Four flat arms of a small quadcopter butt together at its centre but aren't joined to each other. A pair of these plates, one above and one below, makes them into one frame.

Datum: the craft's vertical axis. The arms are 12 mm wide and 5 mm thick, and lie 90° apart. Each has M3 clearance holes on its centreline at 21.57, 31.5 and 49 mm from the axis. The screws there also hold the electronics above and the battery plate below. Leads to the receiver and lights pass down beside the arms, so keep the quadrants between them open beyond 25 mm from the axis. Through the rear quadrant a capacitor 10 mm across also hangs down past both plates, midway between two arms and with its centre 22.5 mm from the axis, so the plates must end short of 17.5 mm there.

In the worst knock each arm's outer end, 180 mm from the axis, is pushed up with 29 N while the centre is held. M3 × 14 screws with 4 mm nuts close the sandwich at the outer holes. Two per aircraft makes 2,000 a year. Every gram counts.

The pair works like the flanges of a beam, with the arms as its core. At the innermost hole the moment is 29 × 158 = 4,600 N mm. The plates' middles are 6.5 mm apart, so each is pulled or pressed with about 700 N.

I choose woven carbon fibre epoxy plate 1.5 mm thick. At the hole 12 - 3.2 = 8.8 mm of width remains, or 13.2 mm², which gives 53 MPa. That is well within the material. The sandwich is 8 mm thick, so with a 4 mm nut it suits the 14 mm screw.

The outline is a cross, as wide as the arms and reaching 54 mm, 5 mm past the outer holes. Its inner corners are rounded at R16, which spreads the force from one arm to the next and still leaves the quadrants open for the wires. Midway between two arms the plate reaches 15.1 mm from the axis, so it clears the capacitor by 2.4 mm. The plate is symmetrical, so one part serves above and below. It is drilled and routed flat.

The model, in build123d:

```python
"""Centre plate."""

from math import sqrt
from build123d import *

M3_CLEAR = 3.2
ARM_W = 12
STACK_PITCH = 30.5  # standard flight stack pattern
STACK_R, POST_R, ROOT_BOLT_R = STACK_PITCH / sqrt(2), 31.5, 49
PLATE_T, PLATE_REACH, PLATE_WAIST = 1.5, 54, 16

with BuildPart() as plate:
    with BuildSketch() as outline:
        with PolarLocations(0, 2, 0, 180):
            RectangleRounded(2 * PLATE_REACH, ARM_W, ARM_W / 3)
        fillet(outline.vertices().sort_by_distance((0, 0, 0))[:4], PLATE_WAIST)
    extrude(amount=PLATE_T)
    for r in (STACK_R, POST_R, ROOT_BOLT_R):
        with PolarLocations(r, 4):
            Hole(M3_CLEAR / 2)

result = plate.part
```
